- Keeps the 3 mm stainless front and back walls of a gas tank flat. It lies level on a wall's inner face, in a gap of 354 mm between an upright and the tank's end.
- Load: 0.5 bar of gas. The worst-placed one carries a strip of wall 265 mm high, without help from a stay.
- Four of the ten also hold a flat stay, 10 mm thick, at mid-length. At the front wall the stay's end is 20.7 mm wide. At the back wall an 18 mm end must pass with 1.5 mm free all round, because that wall goes on blind. The stay's width stands across the stiffener.
- Opposite this part, conductors at 24 kV come within 57 mm of the front wall, and 36 mm of gas must remain.
- Dry SF6, sealed for 30 years.
- Quantity: 12,000 a year.

A channel welded with its open side to the wall makes a closed box with it, which is far stiffer than a flat rib of the same sheet. It is laser-cut and bent from 3 mm 304, the wall's own material, so it welds without trouble.

The conductors allow a depth of 57 − 36 = 21 mm; I use 20. The length of 353 mm drops into the 354 mm gap.

The slot of 21 × 13 mm passes the stay's 18 × 10 mm end with 1.5 mm to spare on each side. It also makes mid-length the weakest section. There the worst strip gives 0.05 × 265 × 353² / 8 ≈ 206 N m. With 40 mm of wall as the box's fourth side, the section modulus is about 1,170 mm³, so the stress is about 176 MPa, under the 210 MPa yield.

Only four pieces need the slot, but all ten have it, so there is one part to cut and none to mix up.

The model, in OpenSCAD:

```openscad
// Cross stiffener.

$fn = 96;

TANK_X = 8;
WALL = 3;
STIFFENER = [40, 20];
UPRIGHT_X = 385;
PANEL_EDGES = [TANK_X + WALL, UPRIGHT_X - STIFFENER[0] / 2];
CROSS_LONG = PANEL_EDGES[1] - PANEL_EDGES[0] - 1;
STAY_T = 10;
STAY_TENON = 18;
STAY_PLAY = 3;
STAY_SLOT = [STAY_TENON + STAY_PLAY, STAY_T + STAY_PLAY];
eps = 0.01;

// A block from y = low to y = high, with its two top corners rounded.
module arch(half, low, high, radius) {
    hull() {
        translate([-half, low])
            square([2 * half, high - radius - low]);
        for (side = [-1, 1])
            translate([side * (half - radius), high - radius])
                circle(radius);
    }
}

// The section of a sheet bent at an inside radius of t.
module folded(half, deep, t) {
    difference() {
        arch(half, 0, deep, 2 * t);
        arch(half - t, -eps, deep - t, t);
    }
}

module channel(long, slot) {
    half = STIFFENER[0] / 2;
    deep = STIFFENER[1];
    difference() {
        rotate([90, 0, 0])
            linear_extrude(long, center = true)
                folded(half, deep, WALL);
        translate([-slot[0] / 2, -slot[1] / 2, -eps])
            cube([slot[0], slot[1], deep + 2 * eps]);
    }
}

channel(CROSS_LONG, STAY_SLOT);
```
